- Needed: 800 a year, two in each robot.
- It holds a small servo motor in the wall of a hollow forearm beam and lets it slide to tension a toothed belt.
- Datum: the motor's axis and the wall's outer face. The motor's body reaches inward through the wall, and its shaft points outward.
- Motor: flange 60 mm square and 6 mm thick, spigot 50 mm across and 3 mm high, four holes for M4 on a 70 mm circle, at 45°. Mass 1.3 kg.
- Wall: aluminium, 9 mm thick, with a window 68 mm along the beam and 63 mm across it.
- Slide: at least 2 mm each way along the beam.
- Room across the beam: 69 mm, centred on the motor.
- Peak pull of the belt: about 60 N above its tension.
- Motor and plate go in together from outside.

The motor's 60 mm flange passes through the 68 × 63 mm window, so the plate has to bridge the window and carry the motor from outside. I make it 96 mm long, which gives 14 mm of bearing beyond each end of the window. It is 62 mm wide, inside the 69 mm room.

The motor's spigot sits in a 50.5 mm bore, and its M4 screws come from behind into threads in the plate. At 5 mm thick, the plate gives them seven turns.

Four slots, 8.5 × 4.5 mm, take M4 screws into the wall. They run along the beam and let the motor move a little over 2 mm each way.

S235 is stiff and takes threads. Bore, slots and outline are cut by laser, the motor's holes are tapped in a jig, and the plate is zinc plated.

CAD program (build123d, mm):

```python
"""Motor plate."""

import math
from typing import NamedTuple
from build123d import *

PITCH = {3: 0.5, 4: 0.7, 5: 0.8, 6: 1, 8: 1.25, 10: 1.5, 12: 1.75, 16: 1.5, 20: 1.5}  # M16 and M20: the fine threads of cable glands
X, Y, Z = Vector(1, 0, 0), Vector(0, 1, 0), Vector(0, 0, 1)
ORIGIN = (0, 0)


def polar(radius, angle, centre=ORIGIN):
    return centre[0] + radius * math.cos(math.radians(angle)), centre[1] + radius * math.sin(math.radians(angle))


def circle_of(diameter, count, start=0):
    return [polar(diameter / 2, start + 360 * k / count) for k in range(count)]


def box(u0, u1, v0, v1, radius=0):
    return [(u0, v0, radius), (u1, v0, radius), (u1, v1, radius), (u0, v1, radius)]


def shifted(corners, spot):
    return [(u + spot[0], v + spot[1], radius) for u, v, radius in corners]


def frame(origin, z=Z, x=X):
    return Plane(origin, x_dir=x, z_dir=z).location


def point(axis, spot, along):
    """The point at a spot of the plane across the axis: (y, z) for x, (x, z) for y, (x, y) for z."""
    return Vector(*{"x": (along, *spot), "y": (spot[0], along, spot[1]), "z": (*spot, along)}[axis])


class Bolts(NamedTuple):
    """A pattern of screws. The heads bear on the place's XY plane, and the shanks point to its -z."""

    place: Location
    spots: list
    size: int
    length: float
    grip: float  # from the head to the start of the tapped hole
    through: float = 0  # thickness of a wall that is tapped right through

    def on(self, place):
        return self._replace(place=place * self.place)

    def places(self):
        return [self.place * Pos(*spot) for spot in self.spots]

    @property
    def thread_depth(self):
        return self.through or math.ceil(self.length - self.grip + 1.5 * PITCH[self.size])

    @property
    def drill_depth(self):
        return self.through or self.thread_depth + math.ceil(2 * PITCH[self.size])


class Servo(NamedTuple):
    """Flange face on z = 0, shaft toward +z, plugs toward +y."""

    side: float
    bolt_circle: float
    spigot: float
    spigot_height: float
    flange: float
    shaft: float
    shoulder: float
    shaft_end: float
    key: float
    stator: float  # length of the square body
    tail: float  # width of the brake and encoder housing
    length: float
    plugs: tuple = ()  # (distance behind the flange, width, height of the top above the axis)
    end_screw: int = 0


SERVO_60_SHORT = Servo(60, 70, 50, 3, 6, 11, 4, 30, 4, 80, 56, 115)  # flying leads


def motor_bolts(servo, size, length, through=0):
    return Bolts(frame((0, 0, -servo.flange), -Z), circle_of(servo.bolt_circle, 4, 45), size, length, servo.flange, through)


BEAM_FLOOR = 82
BRIDGE_ROOM_HALF = 73
MOTOR_PLATE, MOTOR_PLATE_THICKNESS, MOTOR_PLATE_TRAVEL = box(-48, 48, -31, 31, 6), 5, 4
MOTOR_PLATE_BOLTS = Bolts(Pos(0, 0, MOTOR_PLATE_THICKNESS), [(u, v) for u in (-40, 40) for v in (-15, 15)], 4, 12, MOTOR_PLATE_THICKNESS, BEAM_FLOOR - BRIDGE_ROOM_HALF)
WRIST_MOTOR_BOLTS = motor_bolts(SERVO_60_SHORT, 4, 12, MOTOR_PLATE_THICKNESS)
CUT = Mode.SUBTRACT
AXES = {"x": X, "y": Y, "z": Z}
PLANES = {"x": Plane.YZ, "y": Plane.XZ, "z": Plane.XY}


def outline(corners):
    """Lines (start, None, end) and arcs (start, middle, end) round corners (u, v) or (u, v, radius)."""
    turns = []
    for k, corner in enumerate(corners):
        here, radius = Vector(corner[:2]), corner[2] if len(corner) > 2 else 0
        back, on = ((Vector(corners[(k + step) % len(corners)][:2]) - here).normalized() for step in (-1, 1))
        half = math.radians(back.get_angle(on)) / 2
        reach = radius / math.tan(half)
        middle = here + (back + on).normalized() * radius * (1 / math.sin(half) - 1) if radius else None
        turns.append((here + back * reach, middle, here + on * reach))
    edges = []
    for turn, following in zip(turns, turns[1:] + turns[:1]):
        if turn[1] is not None:
            edges.append(turn)
        if (following[0] - turn[2]).length > 1e-6:
            edges.append((turn[2], None, following[0]))
    return edges


def across(axis, along):
    return Plane(AXES[axis] * along, x_dir=PLANES[axis].x_dir, z_dir=PLANES[axis].z_dir)


def sketch(plane, corners):
    with BuildSketch(plane) as shape:
        with BuildLine():
            for start, middle, end in outline(corners):
                Line(start, end) if middle is None else ThreePointArc(start, middle, end)
        make_face()
    return shape.sketch


def prism(axis, corners, start, end, mode=Mode.ADD, edge=0):
    """Extrudes an outline along an axis; edge rounds the rims of both ends."""
    with BuildPart() as body:
        extrude(sketch(across(axis, start), corners), amount=end - start, dir=AXES[axis])
        if edge:
            ends = body.faces().filter_by(Axis((0, 0, 0), AXES[axis]))
            fillet([rim for face in ends for rim in face.edges()], edge)
    add(body.part, mode=mode)


def turned(profile, axis="z", centre=ORIGIN, mode=Mode.ADD):
    """Revolves corners (radius, along) about an axis."""
    outward = Y if axis == "x" else X
    origin = point(axis, centre, 0)
    revolve(sketch(Plane(origin, x_dir=outward, z_dir=outward.cross(AXES[axis])), profile), Axis(origin, AXES[axis]), mode=mode)


def disc(diameter, start, end, axis="z", centre=ORIGIN, mode=Mode.ADD, bore=0, edge=0):
    turned([(bore / 2, start), (diameter / 2, start, edge), (diameter / 2, end, edge), (bore / 2, end)], axis, centre, mode)


def cut_at(places, profile):
    with BuildPart() as tool:
        turned(profile)
    add([place * tool.part.solid() for place in places], mode=CUT)


def tap(*patterns):
    """Threads at their major diameter; a blind one ends in the tap drill's hole and point."""
    for bolts in patterns:
        major, minor = bolts.size / 2, round(bolts.size - PITCH[bolts.size], 1) / 2
        top, thread, floor = -bolts.grip, -bolts.grip - bolts.thread_depth, -bolts.grip - bolts.drill_depth
        end = [(0, thread)] if bolts.through else [(minor, thread), (minor, floor), (0, floor - 0.6 * minor)]
        cut_at(bolts.places(), [(0, top), (major, top), (major, thread), *end])


MOTOR_PLATE_BORE = SERVO_60_SHORT.spigot + 0.5
MOTOR_PLATE_SLOT = box(-(MOTOR_PLATE_TRAVEL + 4.5) / 2, (MOTOR_PLATE_TRAVEL + 4.5) / 2, -2.25, 2.25, 2.25)

with BuildPart() as plate:
    prism("z", MOTOR_PLATE, 0, MOTOR_PLATE_THICKNESS)
    disc(MOTOR_PLATE_BORE, 0, MOTOR_PLATE_THICKNESS, mode=CUT)
    for spot in MOTOR_PLATE_BOLTS.spots:
        prism("z", shifted(MOTOR_PLATE_SLOT, spot), 0, MOTOR_PLATE_THICKNESS, CUT)
    tap(WRIST_MOTOR_BOLTS)

result = plate.part
```
